- Links a toggle lever to the hook on a basket's door, and is the latch's spring.
- Datum: the lever's pivot holes for this part. They are 2.2 in diameter, in two sides 16 apart outside and 14 inside.
- The hook takes a bar of 2 mm diameter, 36 from the datum when shut and 0.5 higher. The hook is 12 wide.
- Closing draws the part 0.4 longer before it settles.
- Shut, it should pull more than the 61 N that a push at the door's free edge puts on it. The joints' play must be taken up. A gauge sets the hook for welding with this play drawn out, so the 36 holds under pull.
- The lever's top is 8.5 above the datum.
- Up to 100,000 closings, beside charcoal; fat and washing.
- 300 needed each year.

A straight wire link would hardly stretch 0.4 mm, so each leg gets a bow 7 mm deep that opens as a spring. The part is 2 mm stainless spring wire, type 301, bent on a wire former with 4 mm radii.

The bow is overbent by 2° at each of its bends, which makes the free link 0.5 mm short. I estimate a pull of 77 N shut and 140 N in passing centre. Each leg then bends with 70 N × 7 mm = 490 N mm, or about 620 MPa, and near 770 MPa with the curvature of the bends. A closing test must confirm its life, and heat may relax some of the pull.

The legs are 23 mm apart between centres, so they pass outside the lever. Their ends turn in by 8 mm and reach 3.5 mm past the lever's sides. The far bar is straight for 15 mm, enough for the 12 mm hook.

CAD program (FreeCAD, mm):

```python
"""Latch bail, drawn as it stands when shut.

The free part is bent 2 degrees further at both bends of each leg's bow.
The brief's datum, the axis of the lever's pivot holes, runs along Y through
X -9, Z 4.5. The hook lies toward +X, and up is +Z.
"""

import FreeCAD as App
import Part
from FreeCAD import Vector
import math

SHEET = 1.5
BEND = 2 * SHEET
WIRE_PLAY = 0.1
DOOR_GAP = 0.5
KEEPER_H = DOOR_GAP + SHEET
HOOK_AT = 26
BAIL_D, BAIL_W, BAIL_R, BAIL_END, BAIL_PIVOT, BAIL_BOW = 2, 23, 4, 8, (-9, 4.5), ((-2, 11.5), (20, 12))
BAIL_HOOK = (HOOK_AT + (BAIL_D + WIRE_PLAY) / 2, KEEPER_H + BEND)
BAIL_SIDE = [(BAIL_PIVOT[0], BAIL_W / 2 - BAIL_END, BAIL_PIVOT[1]), *[(x, BAIL_W / 2, z) for x, z in (BAIL_PIVOT, *BAIL_BOW, BAIL_HOOK)]]
BAIL_PATH = BAIL_SIDE + [(x, -y, z) for x, y, z in reversed(BAIL_SIDE)]

points = [Vector(*p) for p in BAIL_PATH]
edges = []
start = points[0]
for before, corner, after in zip(points, points[1:], points[2:]):
    back = (before - corner).normalize()
    ahead = (after - corner).normalize()
    half = back.getAngle(ahead) / 2
    setback = BAIL_R / math.tan(half)
    arc_start = corner + back * setback
    arc_mid = corner + (back + ahead).normalize() * (BAIL_R / math.sin(half) - BAIL_R)
    arc_end = corner + ahead * setback
    edges.append(Part.LineSegment(start, arc_start).toShape())
    edges.append(Part.Arc(arc_start, arc_mid, arc_end).toShape())
    start = arc_end
edges.append(Part.LineSegment(start, points[-1]).toShape())
path = Part.Wire(edges)

profile = Part.Wire(Part.makeCircle(BAIL_D / 2, points[0], Vector(0, 1, 0)))
result = path.makePipeShell([profile], True, False)
Part.show(result)
```
